A float carries its CTD, a titanium cylinder 62 mm in diameter, lying level in two saddles. The part wanted closes one saddle from the front, and comes off whenever the sensor is changed.

- Datum: the cylinder's axis. The saddle has a 62 mm seat behind it, 13 mm wide along the axis.
- The saddle's two ears start 0.5 mm behind the axis plane. M6 cap screws with 10 mm heads pass through them from the front, 41 mm above and below the axis.
- Load: the CTD weighs 2.8 kg and sits off centre, so a 2 g jolt puts up to 40 N on one clamp. It must not slide or turn.
- The float stands on a deck 57 mm below the axis.
- Long immersion in seawater, touching titanium and stainless steel.
- 160 a year.

Acetal suits this: it takes up little water, doesn't mark the sensor's case and makes no galvanic pair with it. At 160 a year I mill it from plate, cut round from the side, 13 mm wide to match the saddle.

A band 6 mm thick runs round the front half of the case and ends in ears 15 mm thick. The ears stop 0.5 mm short of the axis plane. With the saddle's own 0.5 that leaves a 1 mm gap, so the screws squeeze the case before the ears can meet, and friction holds it against sliding and turning.

The ears reach 48 mm from the axis, 9 mm clear of the deck, with 6.6 mm holes at 41. Where band meets ear the load turns a corner, so I put a radius there. It is 3.5 mm, which runs out just short of the screw's 10 mm head.

CAD program (FreeCAD, mm):

```python
"""CTD clamp."""

import math

import FreeCAD as App
import Part
from FreeCAD import Vector

CLEAR = {2: 2.4, 3: 3.4, 4: 4.5, 5: 5.5, 6: 6.6}
CTD_D = 62
CLAMP_W = 13
CLAMP_HALF = 48
CLAMP_BOLT = 41
CLAMP_BAND = 6
CLAMP_EAR = 15
CLAMP_GAP = 0.5
CLAMP_ROOT = 3.5
EAR_HOLES = [Vector(0, 0, z) for z in (-CLAMP_BOLT, CLAMP_BOLT)]


def clamp_outline():
    x = -CLAMP_W / 2
    r_in = CTD_D / 2
    r_out = r_in + CLAMP_BAND
    front = -CLAMP_GAP
    back = -(CLAMP_EAR + CLAMP_GAP)
    z_in = math.sqrt(r_in**2 - front**2)
    z_out = math.sqrt(r_out**2 - back**2)

    upper_ear = Part.makePolygon([
        Vector(x, front, z_in),
        Vector(x, front, CLAMP_HALF),
        Vector(x, back, CLAMP_HALF),
        Vector(x, back, z_out),
    ])
    outer = Part.Arc(Vector(x, back, z_out), Vector(x, -r_out, 0), Vector(x, back, -z_out)).toShape()
    lower_ear = Part.makePolygon([
        Vector(x, back, -z_out),
        Vector(x, back, -CLAMP_HALF),
        Vector(x, front, -CLAMP_HALF),
        Vector(x, front, -z_in),
    ])
    inner = Part.Arc(Vector(x, front, -z_in), Vector(x, -r_in, 0), Vector(x, front, z_in)).toShape()
    return Part.Face(Part.Wire(upper_ear.Edges + [outer] + lower_ear.Edges + [inner]))


clamp = clamp_outline().extrude(Vector(CLAMP_W, 0, 0))

# Roots where the ears meet the band
roots = [
    e for e in clamp.Edges
    if abs(e.CenterOfMass.x) < 0.01
    and e.CenterOfMass.y < -CLAMP_EAR
    and 1 < abs(e.CenterOfMass.z) < CLAMP_BOLT
]
clamp = clamp.makeFillet(CLAMP_ROOT, roots)

for p in EAR_HOLES:
    clamp = clamp.cut(Part.makeCylinder(CLEAR[6] / 2, 2 * CLAMP_EAR, p, Vector(0, -1, 0)))

result = clamp
Part.show(result)
```
